An underwater robot is hauled in by its tether, and the pull must not reach the plug. A saddle on the hull's end holds half of the tether; this part is the removable half that closes over it.

Datum: the point where the plug's axis meets the hull. x runs along the tether, z away from the hull.

- Tether: 12 mm, soft jacket. It runs along x at z 37, then bends toward +z at 40 mm radius about x 58, z 77.
- Saddle: 17 wide, takes the half below the tether's axis, from x 43 through 60° of the bend.
- Saddle's nuts: M4 at x 74, y ±12, seats at z 32. Tools come from +z.
- Plug: ends at x 28.
- Pull: 300 N toward +z, at x 98.
- Sea water; 20 a year.

A tether pulled round a bend presses on the inside of the bend, so this half carries the load. I print it in PA12, because a curved groove with ribs would be slow to mill for twenty pieces.

The groove follows the tether's axis through 90°, to where the tether points along the pull, and flares at the mouth. A groove that stops with the saddle at 60° does not save the jacket: the pull toward +z turns the tether 30° further, the flare opens only 24° a side, and the tether bears on its sharp rim. The saddle lies on the outside of the bend, and can end at 60°. On the straight run three ribs, 1.5 wide, bite 0.5 into the jacket to stop it sliding.

Two ears take M4 screws at x 74, with washer seats at z 52. The pull levers the part about its inner end at x 43: 300 × 55 / 31 = 532 N, or 266 N a screw. Under a 9 mm washer that is 5.6 MPa.

Beyond the ears the bending moment is 300 × 24 = 7.2 N m. With about 21 mm of nylon over the groove, the stress is roughly 7 MPa.

The part in build123d (millimetres):

```python
"""Tether clamp."""

import math
from functools import cache
from build123d import *

PRINTED_SLIP = 0.3
ELBOW_Z = 37
CLAMP_W, CLAMP_X, CLAMP_FOOT, CLAMP_HOLES = 17, (43, 66), (37, 10.2), (13, 27)  # the saddle stands on the hull, so far from the plug's axis; foot: width and height
HORN_X, HORN_R, HORN_TURN, HORN_WALL = 58, 40, 90, 10  # the horn follows the tether's bend until it points along the pull, toward +z: where it starts, radius, angle, and wall from the tether's axis
CLAMP_EAR, CLAMP_EAR_D, CLAMP_BOLT = (74, 12), 11, (52, 32)  # heights of the seats of washer and nut
CLAMP_RIBS, CLAMP_RIB_W, CLAMP_BITE = (46, 50.5, 55), 1.5, 0.5  # three ribs bite into the tether's jacket
NUT = {3: (5.5, 2.4), 4: (7, 3.2), 5: (8, 2.5), 6: (10, 5.2), 10: (16, 5)}  # M5 and M10 are thin nuts
CLEAR = {2.2: 2.5, 3: 3.4, 4: 4.5, 6: 6.6}
PLAIN_WASHER = (9, 4.3, 0, 0.8)
TETHER_CABLE = 12
UP = (Align.CENTER, Align.CENTER, Align.MIN)
CUT = Mode.SUBTRACT
WASHER_WELL = PLAIN_WASHER[0] + 0.5


def polar(r, angle):
    return r * math.cos(math.radians(angle)), r * math.sin(math.radians(angle))


def grid(across, along):
    return [(x * across / 2, y * along / 2) for x in (-1, 1) for y in (-1, 1)]


def rod(d, z0, z1, at=(Location(),), mode=Mode.ADD):
    with Locations(*at), Locations((0, 0, min(z0, z1))):
        Cylinder(d / 2, abs(z1 - z0), align=UP, mode=mode)


def hole(d, z0, z1, at=(Location(),)):
    rod(d, z0, z1, at, CUT)


def both(size):
    return -size / 2, size / 2


def prism(sketch, z0, z1, plane=Plane.XY, mode=Mode.ADD):
    """Extrudes a sketch along a plane's normal, from z0 to z1."""
    extrude(plane.offset(z0) * sketch, amount=z1 - z0, dir=plane.z_dir, mode=mode)


def outline(points, r=0):
    with BuildSketch() as sketch:
        Polygon(*points, align=None)
        if r:
            fillet(sketch.vertices(), r)
    return sketch.sketch


def hexagon(flats):
    return outline([polar(flats / math.sqrt(3), a) for a in range(30, 390, 60)])


def rounded(width, height, r, at=(0, 0)):
    with BuildSketch() as sketch, Locations(at):
        RectangleRounded(width, height, r)
    return sketch.sketch


def cone(d0, d1, z0, z1, at=(Location(),), mode=CUT):
    with Locations(*at), Locations((0, 0, z0)):
        Cone(d0 / 2, d1 / 2, z1 - z0, align=UP, mode=mode)


def screw_hole(m, grip, at, head=0, above=20):
    """A clearance hole under each seat, and a counterbore over it."""
    hole(CLEAR[m], 0, -grip, at)
    if head:
        hole(head, 0, above, at)


def nut_pocket(m, at, depth=6):
    for place in at:
        prism(hexagon(NUT[m][0] + PRINTED_SLIP), 0, depth, Plane(place), CUT)


@cache
def make_ring(outside, bore, z0, z1):
    """A plain ring, here for the ribs."""
    with BuildPart() as ring:
        rod(outside, z0, z1)
        hole(bore, z0, z1)
    return ring.part


CLAMP_FEET = [Pos(sum(CLAMP_X) / 2 + x, y) for x, y in grid(*CLAMP_HOLES)]
CLAMP_EARS = [Pos(CLAMP_EAR[0], side * CLAMP_EAR[1]) for side in (-1, 1)]


def on_horn(outward, turn):
    """The x and z of a point so far outside the tether's axis, and so far round its bend."""
    x, z = polar(HORN_R + outward, turn - 90)
    return HORN_X + x, ELBOW_Z + HORN_R + z


@cache
def whole_clamp():
    """Saddle and cover as one, though the saddle itself ends at 60 degrees; the origin lies where the plug's axis meets the hull."""
    (near, far), (width, high), (head, nut) = CLAMP_X, CLAMP_FOOT, CLAMP_BOLT
    along = Pos(0, 0, ELBOW_Z) * Rot(0, 90, 0)
    mouth_x, mouth_z = on_horn(0, HORN_TURN)
    with BuildSketch(Plane(along).offset(HORN_X)) as groove:
        Circle(TETHER_CABLE / 2)
    with BuildPart() as clamp:
        prism(outline([(near, 0), (far, 0), (far, high + 4), on_horn(1.8 * HORN_WALL, HORN_TURN), on_horn(-HORN_WALL, HORN_TURN), (near, ELBOW_Z + HORN_WALL)]), *both(CLAMP_W), Plane.XZ)  # the corner on the saddle's side stands out, so that its fillets clear the cover
        fillet([edge for edge in clamp.edges().filter_by(Plane.XZ) if edge.length > 3 * HORN_WALL and edge.center().X > near + 1], 4)
        prism(rounded(far - near, width, 5, ((near + far) / 2, 0)), 0, high)
        rod(CLAMP_EAR_D, nut - NUT[4][1], head, CLAMP_EARS)
        hole(TETHER_CABLE, near, HORN_X, [along])
        revolve(groove.sketch, Axis((HORN_X, 0, ELBOW_Z + HORN_R), (0, -1, 0)), HORN_TURN + 5, mode=CUT)  # runs out past the mouth
        for x in CLAMP_RIBS:
            add(along * Pos(0, 0, x) * make_ring(TETHER_CABLE + 1, TETHER_CABLE - 2 * CLAMP_BITE, *both(CLAMP_RIB_W)))
        cone(TETHER_CABLE - 1, TETHER_CABLE + 2.5, -4, 0, [Pos(mouth_x, 0, mouth_z) * Rot(0, 90 - HORN_TURN, 0)])
        screw_hole(4, high, [foot * Pos(0, 0, high) for foot in CLAMP_FEET])
        screw_hole(4, head - nut, [ear * Pos(0, 0, head) for ear in CLAMP_EARS], WASHER_WELL)
        nut_pocket(4, [ear * Pos(0, 0, nut) * Rot(180, 0, 30) for ear in CLAMP_EARS], 15)
    return clamp.part


def cover_side():
    """All that lies on the +z side of the tether's axis."""
    with BuildSketch() as sketch, Locations((HORN_X, ELBOW_Z + HORN_R)):
        Circle(HORN_R)
        Rectangle(HORN_X, 2 * HORN_R, align=(Align.MAX, Align.CENTER))
    return sketch.sketch


@cache
def make_tether_clamp():
    with BuildPart() as cover:
        add(whole_clamp())
        prism(cover_side(), *both(2 * CLAMP_FOOT[0]), Plane.XZ, Mode.INTERSECT)
    return cover.part


result = make_tether_clamp()
```
